On each side of a sweeper's sensor tower an aluminium bar runs rearward above the roof. This piece fills in between the bar's rear half and the roof, and steadies the bar if someone hangs on it with 1 kN. It is screwed flat to the bar's inner side by two M6 threads, 33 mm apart at the same height. That side leans in by 1° toward its top. The bar itself is held to the tower by two M6 screws, one 26 mm above the other, 210 mm ahead of the rear thread; it ends 112 mm behind that thread.

Measured from the rear thread, the roof lies 122 mm below at 52 mm to the rear, 107 below at 116, and 95 below at 180. It is painted ABS, 3.5 mm thick with nothing under it here, and must not be rubbed in normal use or when the tower is lifted off. It stands on about 660 mm of ABS wall, the tower on a steel frame. The place is in full view and in the rain. 600 are needed a year.

A flat piece with one curved edge is quickest by laser, from 12 mm 6061-T6 plate, powder coated like the bar it joins.

The foot follows the roof's curve through the three given points and is drawn 4 mm clear of it. The bar's lean and the roof's fall to the side leave 3.6 mm of that at the inner edge and 4.1 at the outer. When all is 30 K warmer, the roof's 660 mm of ABS grow by 1.8 mm and the metal that carries the foot by only 0.3, which still leaves 2.1 mm at the inner edge. A foot 0.8 mm clear would have only 0.4 there, 1.1 too little, and would rub the paint. The tower lifts straight off. If someone hangs on the bar, it turns about its screws at the tower, and the foot meets the roof with its tail first, on the inner edge. Spread over the whole 128 by 12 mm, 1 kN would be about 0.65 MPa, but the roof does not hold it up. As a shallow shell of 2.6 m radius it gives by about 0.41 x 1000 x 2600 / (2300 x 3.5²) = 38 mm; how far the roof truly bends under it is to be tested. The load then falls on the bar's two screws: 1 kN at 300 mm, over their 26 mm, puts 11.5 kN on each, and an M6 takes about 8.

So the strut does not steady the bar; the bar's own screws must. The bar's designer is asked to run it 100 mm further forward along the tower, where it ends about 12 mm behind the camera pod, with a second pair of M6 screws 100 mm ahead of the first. The tower's designer is asked for their two holes on each side. Each screw then takes about 2 kN, and the bar holds without the roof. Until both are done, the bar does not bear the 1 kN.

The upper end is a tab 31 mm high that lies against the bar, with two 6.6 mm holes for its M6 threads. From there the body slopes down to the rear and thins to 4 mm at its tail, so only a low step is left above the roof. The four upper corners have a 6 mm radius, as hands reach here. Cut flat, the same piece serves both sides.

CAD program (build123d, mm):

```python
"""Brace strut. Its foot follows the roof.
X runs forward from the sweeper's rear axle and Z up from the ground; the rear thread is at X 412, Z 1313."""

import functools
import math
from build123d import *

CLEAR = {3: 3.4, 4: 4.5, 5: 5.5, 6: 6.6, 8: 9, 10: 11, 12: 13.5}
UP = (0, 0, 1)
DOWN = (0, 0, -1)
SHOULDER_Y = 380
STATIONS = [
    ((-250, 679), (-250, 350), (-250, 350)), ((-370, 680), (-400, 420), (-400, 420)), ((-425, 684), (-500, 540), (-502, 540)),
    ((-449, 704), (-552, 585), (-556, 585)), ((-455, 745), (-557, 690), (-561, 690)), ((-450, 820), (-547, 810), (-551, 810)),
    ((-440, 900), (-530, 930), (-534, 930)), ((-428, 962), (-510, 1030), (-514, 1032)), ((-408, 1002), (-488, 1108), (-494, 1114)),
    ((-370, 1018), (-425, 1156), (-430, 1166)), ((-290, 1020), (-310, 1182), (-310, 1203)), ((-160, 1023), (-160, 1197), (-160, 1222)),
    ((20, 1022), (20, 1210), (20, 1246)), ((220, 1013), (220, 1196), (220, 1226)), ((420, 991), (420, 1146), (420, 1178)),
    ((610, 954), (610, 1080), (610, 1130)), ((780, 909), (780, 1010), (780, 1080)), ((920, 861), (920, 947), (920, 1022)),
    ((1010, 830), (1010, 905), (1015, 955)), ((1056, 814), (1066, 880), (1074, 914)), ((1074, 804), (1092, 866), (1108, 884)),
    ((1071, 780), (1090, 830), (1104, 842)), ((1062, 720), (1077, 740), (1090, 742)), ((1055, 675), (1065, 668), (1078, 668)),
    ((1052, 655), (1060, 636), (1073, 634)), ((1048, 640), (1072, 600), (1086, 598)), ((1036, 634), (1090, 550), (1106, 550)),
    ((1005, 637), (1085, 460), (1095, 460)), ((900, 643), (940, 390), (940, 390)), ((700, 652), (700, 370), (700, 370)),
    ((350, 662), (350, 350), (350, 350)), ((0, 672), (0, 340), (0, 340))]
TOWER_Y = 124
STRUT_SCREWS = [(412, 1313), (445, 1313)]


def disc(centre, d):
    return Face(Wire.make_circle(d / 2, Plane((*centre, 0))))


def pad(plane, faces, start, end, mode=Mode.ADD):
    """Extrudes one sketch, or several, between two heights over a plane."""
    extrude([plane.offset(start) * face for face in (faces if isinstance(faces, list) else [faces])], end - start, dir=plane.z_dir, mode=mode)


def pocket(plane, faces, start, end):
    pad(plane, faces, start, end, Mode.SUBTRACT)


def holes(plane, d, centres, start, end):
    pocket(plane, [disc(c, d) for c in centres], start, end)


SIDE = Plane.XZ


def fair(poles, t):
    """The point at t on the closed cubic spline that these poles draw."""
    i, s = math.floor(t), t % 1
    weights = ((1 - s) ** 3, 3 * s ** 3 - 6 * s * s + 4, -3 * s ** 3 + 3 * s * s + 3 * s + 1, s ** 3)
    return [sum(w * poles[(i + k - 1) % len(poles)][c] for k, w in enumerate(weights)) / 6 for c in (0, 1)]


def roof_poles(y):
    """The section at y between the shoulders: the raised middle of roof, nose and tail."""
    f = 1 - (y / SHOULDER_Y) ** 2
    f += 0.6 * f * (1 - f)
    return [[a + (b - a) * f for a, b in zip(shoulder, centre)] for _, shoulder, centre in STATIONS]


def ring(poles_at, y_at, wall):
    """A closed section in eight lengths, a wall's thickness inside the skin; y_at gives its half width at each place round it."""
    points = []
    for k in range(2 * len(STATIONS)):
        y = y_at(k / 2)
        (x, z), (xa, za), (xb, zb) = fair(here := poles_at(y), k / 2), fair(here, k / 2 + 0.001), fair(poles_at(y + math.copysign(0.01, y)), k / 2)
        run = math.hypot(xa - x, za - z)
        nx, nz = (za - z) / run, (x - xa) / run
        step = wall * math.hypot(1, ((xb - x) * nx + (zb - z) * nz) / 0.01)
        points.append(Vector(x + nx * step, -y, z + nz * step))
    at = lambda k: points[k % len(points)]
    slope = lambda k: (8 * (at(k + 1) - at(k - 1)) - at(k + 2) + at(k - 2)) / 12
    return Wire([Edge.make_spline([at(k + i) for i in range(9)], [slope(k) / (k + 1), slope(k + 8) / (k + 1)], parameters=[i * (k + 1) for i in range(9)], scale=False) for k in range(0, len(points), 8)])


@functools.cache
def middle_body(wall):
    return Solid.make_loft([ring(roof_poles, lambda t: (SHOULDER_Y + 40) * k / 6, wall) for k in range(-6, 7)])


def on_skin(body, start, way, sunk=0):
    """The plane that touches a body where a line meets it; its z points out, its x up the slope."""
    point, normal = min(body.solid().find_intersection_points(Axis(start, way)), key=lambda hit: (hit[0] - Vector(start)).length)
    normal = normal if normal.dot(Vector(way)) < 0 else -normal
    return Plane(point - normal * sunk, x_dir=Vector(UP) - normal * normal.Z, z_dir=normal)


foot = [(x, on_skin(middle_body(0), (x, TOWER_Y - 17, 1400), DOWN).origin.Z + 4) for x in (232, 296, 360)]  # 4 clear, as the ABS roof rises toward it when warm
with BuildPart() as strut:
    with BuildSketch(SIDE):
        with BuildLine():
            ThreePointArc(*foot)
            FilletPolyline(foot[2], (360, 1243), (462, 1297), (462, 1328), (398, 1328), (foot[0][0], foot[0][1] + 4), radius=6)
            Line((foot[0][0], foot[0][1] + 4), foot[0])
        make_face()
    extrude(amount=12)
    holes(SIDE, CLEAR[6], STRUT_SCREWS, 0, 12)

result = strut.part
```
